- Lifts one corner of a toy quadcopter, turning anticlockwise seen from above. Two per craft, 200,000 a year.
- Needed: 0.29 N at 3,600 rpm on 4 mN·m; 0.5 N at 4,800 rpm.
- Datum: rotor axis, z = 0 on the top of the upper bronze bush, bore 2.5. Leave 0.25 mm of float above it.
- Shaft: Ø2.46, then a hexagon 2.1 across flats from z 4.2 to its end at 10.7, tapped M1.2. The screw is M1.2 × 6 with a Ø2.3 head, and must enter by 2.4 mm.
- Body: collar top at z 1.1 with a Ø5.1 hole; nothing under the disc stands above z 8.
- Neighbouring rotor axes are 141 mm away.
- Landing upside down, the bush may be pushed down 0.5 mm at most; the collar can take the rest.
- It will hit furniture and people.

A large, slow disc lifts most per watt, so the blades fill the space: 134 mm across, with 6.6 mm between neighbours. PP bends when it strikes something.

The chord narrows from 21 mm near the root to 12.7 mm at the tip. Blade angle falls from about 19° to 15°, since the tip meets the air faster. A 0.85 mm section keeps the blade light and soft. Lift and torque at the two speeds are to be tested.

A hexagonal socket, 5.5 mm long with its funnel, has 0.03 mm of play. Over the shaft's end is a 3.6 mm web, which leaves 2.4 mm of the 6 mm screw for the thread. The head sits in a recess 4.6 mm across at its floor.

A 4.4 mm neck reaches through the collar to 0.25 mm above the bush. The wider shoulder stands 0.75 mm over the collar, so upside down it lands there once the bush has moved 0.5 mm. The gate is sunk in a notch in the neck's end face, clear of the bush.

CAD program (build123d, mm):

```python
"""Anticlockwise propeller. Heights count from 13.9 mm below the brief's datum, the top of the upper bush."""

import math
from bisect import bisect
from functools import cache
from build123d import *

WALL = 0.9
DRAFT, SLIGHT = 1, 0.6
PLAY, SLIP, LEAD_IN = 0.1, 0.2, 0.3
LEAN = 0.04
GEAR_Z = -9
GEAR_HUB_L = 3.1
COLLAR = [(8, 9.2), (11, 6.8), (12.6, 6), (15, 5.1)]
COLLAR_TOP = COLLAR[-1][0]
BUSH_BORE = 2.5
BUSH_L = 2
END_FLOAT = 0.5
BUSH_Z = (GEAR_Z + GEAR_HUB_L + END_FLOAT / 2, COLLAR_TOP - WALL - SLIP - BUSH_L)
SHAFT_TOP = 24.6
HEX_AF = 2.1
HEX_L = 6.5
HEX_PLAY = 0.03
PROP_SCREW_L = 6
PROP_CLEAR = 1.3
PROP_SCREW_GRIP = 2.4
BLADE = [(0, 7.4, -7.4, 1.3), (5, 7.4, -7.9, 1.3), (15.7, 7.3, -13.8, 0.85), (67.3, 6.9, -5.8, 0.85)]
TWIST = [(0, 36.3, 0), (6, 36.3, 0.14), (16, 36.4, 0.21), (40, 35.7, 0.26), (67, 34.6, 0.29)]
CAMBER, BLADE_FULL, TIP_CORNERS = 0.022, 6, (5.5, 4)
HUB_Z = BUSH_Z[1] + BUSH_L + END_FLOAT / 2
NECK_D, HUB_EDGE, CRASH_GAP = 4.4, 0.4, 0.5
GATE_NOTCH_W, GATE_NOTCH_DEPTH = 2, 0.6
HUB = [(3.2, COLLAR_TOP + CRASH_GAP + END_FLOAT / 2), (3.55, 33), (4.4, 35.95)]
RECESS_D, RECESS_Z = 5, SHAFT_TOP - PROP_SCREW_GRIP + PROP_SCREW_L
BASE = (Align.CENTER, Align.CENTER, Align.MIN)


def eased(rows, x):
    """The row at x, on curves that pass through all rows and never overshoot them."""
    x = min(max(x, rows[0][0]), rows[-1][0])
    k = min(bisect([row[0] for row in rows], x), len(rows) - 1) - 1
    step = rows[k + 1][0] - rows[k][0]
    t = (x - rows[k][0]) / step

    def slope(i, c):
        before, after = ((rows[j + 1][c] - rows[j][c]) / (rows[j + 1][0] - rows[j][0]) for j in (max(i - 1, 0), min(i, len(rows) - 2)))
        return 2 * before * after / (before + after) if before * after > 0 else 0

    return [(1 + 2 * t) * (1 - t) ** 2 * rows[k][c] + t * t * (3 - 2 * t) * rows[k + 1][c]
            + step * t * (1 - t) * ((1 - t) * slope(k, c) - t * slope(k + 1, c)) for c in range(1, len(rows[0]))]


def post(d, root, end, mode=Mode.ADD, draft=DRAFT):
    """A round boss, pin or hole, d across at the height root, that narrows by the draft toward the height end."""
    tip = d / 2 - abs(end - root) * math.tan(math.radians(draft))
    with Locations((0, 0, min(root, end))):
        if draft:
            Cone(*((d / 2, tip) if end > root else (tip, d / 2)), abs(end - root), align=BASE, mode=mode)
        else:
            Cylinder(d / 2, abs(end - root), align=BASE, mode=mode)


def prism(outline, root, end, mode=Mode.ADD, draft=DRAFT):
    """An outline at the height root, drawn to the height end; it narrows by the draft on the way."""
    way, shrink = Vector(0, 0, end - root), abs(end - root) * math.tan(math.radians(draft))
    solids = []
    for face in outline.faces():
        face = face.translate((0, 0, root))
        rim = face.outer_wire()
        solids.append(Solid.make_loft([rim, rim.offset_2d(-shrink, Kind.INTERSECTION).translate(way)], True) if draft else Solid.extrude(face, way))
    add(solids, mode=mode)


def oblong(length, width, corner=0, at=(0, 0), turn=0):
    with BuildSketch(mode=Mode.PRIVATE) as plan:
        with Locations(Location(at, turn)):
            RectangleRounded(length, width, corner) if corner else Rectangle(length, width)
    return plan.sketch


def oval(plane, half, above, below, bow=lambda across: 0, full=2.6):
    """A bar's section, widest on the line that bow gives, where the mould parts."""
    turns = [math.radians(a) for a in (0, 8, 25, 50, 72, 90, 108, 130, 155, 172, 180)]
    sides = []
    for high in (above, -below):
        rises = [0, *(math.sin(t) ** (2 / full) for t in turns[1:-1]), 0]
        acrosses = [half * (1 - LEAN * r) * math.copysign(abs(math.cos(t)) ** (2 / full), math.cos(t)) for t, r in zip(turns, rises)]
        sides.append(Edge.make_spline([plane.from_local_coords((a, bow(a) + high * r)) for a, r in zip(acrosses, rises)], parameters=list(range(11))))
    return Face(Wire(sides))


def hexagon(across):
    with BuildSketch(mode=Mode.PRIVATE) as plan:
        RegularPolygon(across / 2, 6, major_radius=False)
    return plan.sketch


def blade_height(x, y):
    """The middle surface of both blades, for the hand that turns anticlockwise."""
    height, slope = eased(TWIST, abs(x))
    return height + math.copysign(slope, x) * y - CAMBER * y * y


def blade_section(x, lead, trail, thick):
    middle = (lead + trail) / 2
    return oval(Plane((x, middle, 0), (0, 1, 0), (1, 0, 0)), (lead - trail) / 2, thick / 2, thick / 2, lambda a: blade_height(x, middle + a), BLADE_FULL)


@cache
def hub_recess():
    with BuildPart(mode=Mode.PRIVATE) as part:
        post(RECESS_D, TWIST[0][1] + 2, RECESS_Z)
        post(PROP_CLEAR, RECESS_Z, SHAFT_TOP, draft=0)
    return part.part


@cache
def make_propeller_ccw():
    (x0, *widest), (radius, *tip) = BLADE[2:]
    with BuildSketch(mode=Mode.PRIVATE) as plan:
        Polygon((-1, -20), (x0, widest[1] - PLAY), (radius - PLAY, tip[1] - PLAY), (radius - PLAY, tip[0] + PLAY), (-1, widest[0] + 0.5), align=None)
        for end, corner in zip((0, -1), TIP_CORNERS):
            fillet(plan.vertices().group_by(Axis.X)[-1].sort_by(Axis.Y)[end], corner)
    with BuildPart(mode=Mode.PRIVATE) as blade:
        loft([blade_section(x0 + (radius - x0) * k / 6, *(a + (b - a) * k / 6 for a, b in zip(widest, tip))) for k in range(7)])
        prism(plan.sketch, HUB_Z, 2 * TWIST[0][1], Mode.INTERSECT, 0)
        loft([blade_section(x, *eased(BLADE[:3], x)) for x in (x0 * k / 6 for k in range(7))])
    mouth = SHAFT_TOP - HEX_L + 1
    with BuildPart() as propeller:
        with PolarLocations(0, 2):
            add(blade.part)
        with BuildSketch(Plane.XZ) as profile:  # in a crash the hub's shoulder lands on the body's collar once the bush has moved 0.5 mm
            with BuildLine():
                shank = Line(HUB[0], HUB[1])
                TangentArc(HUB[1], HUB[2], tangent=shank % 1)
                Polyline(HUB[2], (0, HUB[2][1]), (0, HUB_Z), (NECK_D / 2 - 0.03, HUB_Z), (NECK_D / 2, HUB[0][1]), HUB[0])
            make_face()
            fillet(profile.vertices().group_by(Axis.Y)[1].sort_by(Axis.X)[-1], HUB_EDGE)
        revolve(axis=Axis.Z)
        add(hub_recess(), mode=Mode.SUBTRACT)
        # the bore funnels into a hexagon
        prism(hexagon(HEX_AF + HEX_PLAY), SHAFT_TOP, mouth, Mode.SUBTRACT, 0)
        post(BUSH_BORE, mouth, mouth + 1, Mode.SUBTRACT, 15)
        post(BUSH_BORE, mouth, HUB_Z, Mode.SUBTRACT, -SLIGHT)
        post(BUSH_BORE + 2 * LEAD_IN, HUB_Z, HUB_Z + 2 * LEAD_IN, Mode.SUBTRACT, 30)
        # the gate's stub lies sunk in a notch of the thrust face, clear of the bush
        prism(oblong(NECK_D, GATE_NOTCH_W, at=(NECK_D / 2, 0)), HUB_Z, HUB_Z + GATE_NOTCH_DEPTH, Mode.SUBTRACT, 5 * DRAFT)
    return propeller.part


result = make_propeller_ccw()
```
